- Joins a 1.3 t robot to its track and carries the track drive. 300 a year.
- Datum: the robot's seat is z = 0, its upright axis the origin, x along the track.
- Robot base: 830 mm square and hollow, eight M24 screws at (±375, ±295) and (±295, ±375), 28 mm grip. Its middle must be reachable from below.
- Four rail blocks: tops at z = −50, centres at x = −450 and 150, y = ±325, each with four M12 threads on a 75 mm square.
- Gearbox: stands at (−675, −180), with a 120 mm nose pointing down and four M12 screws on 180 × 150 mm. It must shift slightly in y to set the pinion, by a jack block with two M10 screws at x = −675 ± 22, y = −70.
- Cables come up near (−690, 90) with plugs up to 120 mm across; their chain ends underneath at (−420, 70), on four M6 screws, 40 mm apart in x and 160 mm in y.
- Zeroing gauge: M12 × 1, upright, at (−575, −358).
- Track's shock absorbers: their 38 mm heads strike the plate's ends, x = −830 and 450, at y = ±325, z = −25.
- Loads: 16 kN m overturning across the track, 14 kN at the pinion.

One flat plate can meet all of these faces, so I cut it from 55 mm S355, 1,280 × 900 mm, and mill only the seats for robot, rail blocks and gearbox. These are sunk 2.5 mm, which leaves 50 mm between the robot's face and the blocks, and the rest keeps its rolled skin.

A 560 mm hole under the hollow base gives the access from below and saves about 106 kg. It stays well inside the M24 threads, which run right through and take 32 mm of screw.

The block screws go in from above and some lie under the base. Their heads are therefore counterbored and end 2 mm below the seat.

The gearbox nose gets a 123 mm bore, which leaves 1.5 mm all round it while the mesh is set. Cables pass through a 200 × 180 mm opening with 50 mm corners. Tooling holes of 8.5 mm lie near the two ends.

CAD program (CadQuery, mm):

```python
"""Carriage."""

import math
import cadquery as cq


def corners(w, h, x=0, y=0):
    return [(x + i * w / 2, y + j * h / 2) for i, j in ((1, 1), (-1, 1), (-1, -1), (1, -1))]


def row(pitch, count, x=0, y=0):
    return [(x + (k - (count - 1) / 2) * pitch, y) for k in range(count)]


class Bolts:
    def __init__(self, spots, d, grip, length):
        self.spots, self.d, self.grip, self.length = spots, d, grip, length


PITCH = {3: 0.5, 4: 0.7, 5: 0.8, 6: 1, 8: 1.25, 10: 1.5, 12: 1.75, 14: 2, 16: 2, 20: 2.5, 24: 3}
CLEAR = {3: 3.4, 4: 4.5, 5: 5.5, 6: 6.6, 8: 9, 10: 11, 12: 13.5, 14: 15.5, 16: 17.5, 20: 22, 24: 25}
SINK = {3: 6.5, 4: 8, 5: 10, 6: 11, 8: 15, 10: 18, 12: 20, 14: 23, 16: 26}
GAUGE = 650
BLOCK_L = 166
RACK_Y = -230
CARRIAGE, CARRIAGE_T, CARRIAGE_SKIN = (-830, 450, 900), 50, 2.5  # between its milled faces, and what these take off each side
BLOCKS, BLOCK_BOLTS = corners(600, GAUGE, -150), Bolts(corners(75, 75), 12, 36, 50)
TRACK_PINION = (4, 25)  # module, teeth
DRIVE_AT = (-675, RACK_Y + TRACK_PINION[0] * TRACK_PINION[1] / 2)
DRIVE_BOLTS, CABLE_HOLE = Bolts(corners(180, 150), 12, 14, 30), (-690, 90)
DRIVE_NOSE = 120
JACK_Y = 110
JACK_BOLTS = Bolts(row(44, 2), 10, 38, 55)
CARRIAGE_HOLES = corners(1254, 760, sum(CARRIAGE[:2]) / 2) + corners(1254, 160, sum(CARRIAGE[:2]) / 2, 120)  # tooling holes
BASE_W = 830
BASE_FOOT = 30
BASE_BOLTS = Bolts(corners(750, 590) + corners(590, 750), 24, BASE_FOOT - 2, 60)
TOOLING_D = 8.5
GAUGE_D = 12
CHAIN_BOLTS = Bolts(row(40, 2, 0, 80), 6, 3, 10)


def up(z, x=0, y=0):
    return cq.Workplane("XY", origin=(x, y, z))


def down(z, x=0, y=0):
    return cq.Workplane(cq.Plane((x, y, z), (1, 0, 0), (0, 0, -1)))


def pad(on, w, h, height, r):
    return on.rect(w, h).extrude(height).edges("|Z").fillet(r)


def sunk(on, spots, profile):
    """Tools turned from (r, z) corners, one at each spot."""
    tool = cq.Workplane("XZ").polyline(profile).close().revolve(360, (0, 0), (0, 1)).val()
    return on.pushPoints(spots).eachpoint(lambda spot: tool.moved(spot), True)


def point(d):
    return d / 2 * math.tan(math.radians(20))


def tapped(on, spots, d, depth, pitch=None):
    pitch = pitch or PITCH[d]
    core, deep = d - pitch, depth + 2 * pitch
    return sunk(on, spots, [(0, 0), (d / 2, 0), (d / 2, -depth), (core / 2, -depth), (core / 2, -deep), (0, -deep - point(core))])


def threads(on, bolts):
    """The tapped holes of a bolted joint; on is the joint's face and looks toward the heads."""
    return tapped(on, bolts.spots, bolts.d, math.ceil(bolts.length - bolts.grip + 1.5 * PITCH[bolts.d]))


def bored(on, d, depth, lead=0.8):
    """A machined bore with its lead-in."""
    return sunk(on, [(0, 0)], [(0, 0), (d / 2 + lead, 0), (d / 2, -lead), (d / 2, -depth), (0, -depth)])


CHAIN_ENDS = (-2620, -420)
DRIVER_SEAT = down(-CARRIAGE_T - CARRIAGE_SKIN, CHAIN_ENDS[1], CABLE_HOLE[1] - 20)

x0, x1, width = CARRIAGE
bottom, t = -CARRIAGE_T - CARRIAGE_SKIN, CARRIAGE_T + 2 * CARRIAGE_SKIN
raw = up(CARRIAGE_SKIN)

plate = pad(up(bottom, (x0 + x1) / 2), x1 - x0, width, t, 40)
plate = plate.cut(up(bottom).circle(560 / 2).extrude(t))
plate = plate.cut(pad(up(bottom, *CABLE_HOLE), 200, 180, t, 50))

# oblong machined faces, with the cutter's corners
for face, w, h in ((up(0), BASE_W + 6, width + 24), (up(0, DRIVE_AT[0], DRIVE_AT[1] + 20), 216, 230),
                   *((down(-CARRIAGE_T, *spot), BLOCK_L + 10, 110) for spot in BLOCKS)):
    plate = plate.cut(pad(face, w, h, CARRIAGE_SKIN, 10))

plate = plate.cut(bored(up(0, *DRIVE_AT), DRIVE_NOSE + 3, CARRIAGE_T + CARRIAGE_SKIN))
plate = plate.cut(threads(up(0, *DRIVE_AT), DRIVE_BOLTS))
plate = plate.cut(threads(up(0, DRIVE_AT[0], DRIVE_AT[1] + JACK_Y), JACK_BOLTS))
for angle in (0, 180):
    plate = plate.cut(threads(DRIVER_SEAT.transformed(rotate=(0, 0, angle)), CHAIN_BOLTS))
plate = plate.cut(tapped(up(CARRIAGE_SKIN, -575, -GAUGE / 2 - 33), [(0, 0)], GAUGE_D, 12, pitch=1))

# through holes, all from the raw top face
result = (
    plate.copyWorkplane(raw)
    .pushPoints(BASE_BOLTS.spots)
    .hole(BASE_BOLTS.d)
    .pushPoints([(x + i, y + j) for x, y in BLOCKS for i, j in BLOCK_BOLTS.spots])
    .cboreHole(CLEAR[BLOCK_BOLTS.d], SINK[BLOCK_BOLTS.d], CARRIAGE_T + CARRIAGE_SKIN - BLOCK_BOLTS.grip)
    .pushPoints([(-575, -GAUGE / 2 - 33)])
    .hole(10.2)
    .pushPoints(CARRIAGE_HOLES)
    .hole(TOOLING_D)
)
```
